Design the bracket that lifts a printer's beam and carries its filament feeder. Datum: left upright's centre at beam height; x right, y rear, z up.

M5 wheel axles pass at (x, z) -30, ±36 and 30, 0; the last shifts by 0.6. Their spacers end at y 13.5. A lead screw rises at x 0, y 34; its nut has a 10.2 barrel, two M3 threads 16 apart and a 22 flange, which seats from below at z 47. At that height the feeder motor hangs at x 34, y 47: 42.3 square, pilot 22, four M3 on 31. A sensor above needs M3 holes at x -36 and -22, y 50.

Another motor fills x -68 to -26, z ±21, back to y 20.5. A home switch wants an edge at z -46, x -29 to -22. Tie a 7 mm loom near x 46, z 30, behind the feeder motor, rising to the right at 50 degrees.

Screw thrust peaks at 66 N. 3,000 yearly.

The axles need an upright plate and the nut a level one, so this is an angle: 2.5 mm DC01, laser-cut, folded and powder-coated. One piece keeps screw and wheels in line without a joint.

The upright plate lies on the spacers at y 13.5. Two axle holes are 5.3 mm; the third is 6.6 mm, for the shifting axle. A notch on the left clears the neighbouring motor by about 3 mm. That leaves a waist of 68 mm, less the axle hole. The thrust acts 19 mm behind the plate: 66 x 19 / (61 x 2.5² / 6) = 20 MPa.

The shelf's underside is at z 47. Its 11 mm hole and the 3.8 mm slot across it let the nut move 0.4 mm each way, so it finds the screw before it is tightened. The feeder motor centres in a 22.3 mm hole.

A foot at the lower left ends at z -46 and presses the switch. Behind the feeder motor a tab is folded down, with two holes for a tie, turned to the loom's slope.

CAD program (build123d, mm):

```python
"""Feeder bracket. The rear wheel plate, folded back into the shelf for the lead nut, the feeder and the run-out sensor."""

import math
from build123d import *

DOWN = (0, 0, -1)
FRONT = (0, -1, 0)
BACK = (0, 1, 0)
SIDES = (-1, 1)
CLEAR = {2: 2.4, 3: 3.4, 4: 4.5, 5: 5.5}
TIE_T = 1
TIE_HOLE = 3.5
HEAD_LOOM = 7
THIN, LIGHT, MEDIUM, PLATE, HEAVY = 1.2, 1.5, 2, 2.5, 3
BEND_R = {THIN: 1.2, LIGHT: 1.5, MEDIUM: 1.6, PLATE: 2, HEAVY: 2.5}
MODULE = 20
UPRIGHT_X = 145
WHEEL_RIB = 1
BEARING_625 = (5, 8.5, 16, 5)
HUB = WHEEL_RIB / 2 + BEARING_625[3]
TRACK = 10  # from a rail's face to the axle
AXLE_HOLE = 5.3  # close, so that the eccentrics keep their throw for the rails' tolerance
SPACER_L = 8
STAND = HUB + SPACER_L  # from a wheel's middle to its plate
WIDE_TRACK = MODULE + TRACK
Z_WHEEL_W = 36
MOTOR_PITCH = 31
MOTOR_PILOT = 22
MOTOR_HOLES = [(a * MOTOR_PITCH / 2, b * MOTOR_PITCH / 2) for a in SIDES for b in SIDES]
PILOT_HOLE = MOTOR_PILOT + 0.3
BRACKET_DROP = 46
SHELF_W = 47  # underside of the feeder shelf, above the beam's middle
LOOM_TAB_X, LOOM_TAB_W, LOOM_TAB_WIDE, LOOM_SLOPE = -99, 30, 16, 50
LEAD_AT = (-UPRIGHT_X, 34)
LEAD_NUT_CIRCLE = 16
FEEDER_AT = (-111, 47)
FEEDER_S = 42
SHELF_REAR = FEEDER_AT[1] + FEEDER_S / 2 + 1
SENSOR_AT = (-174, 44)
SENSOR_HOLES = [(-7, 6), (7, 6)]


def outline(*corners):
    """A face from its corners, (x, y) or (x, y, radius)."""
    with BuildSketch() as face:
        Polygon(*[c[:2] for c in corners], align=None)
        for x, y, radius in (c for c in corners if len(c) == 3):
            fillet(face.vertices().sort_by_distance((x, y, 0))[0], radius)
    return face.sketch


def holes(d, places):
    """Round holes in the sketch at hand."""
    with Locations(*places):
        Circle(d / 2, mode=Mode.SUBTRACT)


def setback(t, inside=90):
    """From the line where two outer faces of a sheet would meet to where the bend between them begins."""
    return (BEND_R[t] + t) / math.tan(math.radians(inside / 2))


def bend(start, end, one, other, t):
    """The bend between two panels whose outer faces would meet from start to end, and that run off along one and other."""
    start, one, other, r = Vector(start), Vector(one).normalized(), Vector(other).normalized(), BEND_R[t]
    inward, inside = (one + other).normalized(), one.get_angle(other)
    centre = start + inward * ((r + t) / math.sin(math.radians(inside / 2)))
    a, b = [(start + way * setback(t, inside) - centre).normalized() for way in (one, other)]
    with BuildPart() as corner:
        with BuildLine() as section:
            for radius in (r, r + t):
                ThreePointArc(centre + a * radius, centre - inward * radius, centre + b * radius)
            for way in (a, b):
                Line(centre + way * r, centre + way * (r + t))
        run = Vector(end) - start
        extrude(Face(section.wire()), amount=run.length, dir=run.normalized())
    return corner.part


t, r, top = PLATE, setback(PLATE), SHELF_W + PLATE
left, right, feeder, sensor = -42, 45, (FEEDER_AT[0] + UPRIGHT_X, FEEDER_AT[1]), (SENSOR_AT[0] + UPRIGHT_X, SENSOR_AT[1])
far, rear, tab = feeder[0] + FEEDER_S / 2 + 1, SHELF_REAR, [LOOM_TAB_X + UPRIGHT_X + s * LOOM_TAB_WIDE / 2 for s in SIDES]
with BuildPart() as bracket:
    with BuildSketch(Plane.XZ.offset(-STAND)):
        add(outline((left, top - r), (left, 25, 4), (-23, 25, 3), (-23, -25, 3), (-40, -25, 4), (-40, -BRACKET_DROP, 8), (-14, -BRACKET_DROP, 8), (right, -8, 8), (right, top - r)))
        holes(AXLE_HOLE, [(-WIDE_TRACK, s * Z_WHEEL_W) for s in SIDES])
        holes(6.6, [(WIDE_TRACK, 0)])  # room for the eccentric's throw
    extrude(amount=-t)
    add(bend((left, STAND, top), (right, STAND, top), BACK, DOWN, t))
    with BuildSketch(Plane.XY.offset(SHELF_W)):
        add(outline((left, STAND + r), (right, STAND + r), (right, 25, 2), (far, 25, 3), (far, rear, 2), (8, rear, 3), (-2, 57, 5), (left, 57, 3)))
        holes(PILOT_HOLE, [feeder])
        holes(CLEAR[3], [(feeder[0] + a, feeder[1] + b) for a, b in MOTOR_HOLES] + [(sensor[0] + a, sensor[1] + b) for a, b in SENSOR_HOLES])
        with Locations((0, LEAD_AT[1])):  # the nut finds the screw by 0.4 each way before it is tightened
            Circle(5.5, mode=Mode.SUBTRACT)
            SlotCenterToCenter(LEAD_NUT_CIRCLE, 3.8, mode=Mode.SUBTRACT)
    extrude(amount=t)
    add(bend((tab[0], rear + r, top), (tab[1], rear + r, top), FRONT, DOWN, t))
    with BuildSketch(Plane.XZ.offset(-rear - r)):  # the loom is tied to this tab
        add(outline((tab[0], LOOM_TAB_W - 8, 3), (tab[1], LOOM_TAB_W - 8, 3), (tab[1], top - r), (tab[0], top - r)))
        with Locations(Location((sum(tab) / 2, LOOM_TAB_W), LOOM_SLOPE)):
            holes(TIE_HOLE, [(0, s * (HEAD_LOOM + TIE_T) / 2) for s in SIDES])
    extrude(amount=t)

result = bracket.part
```
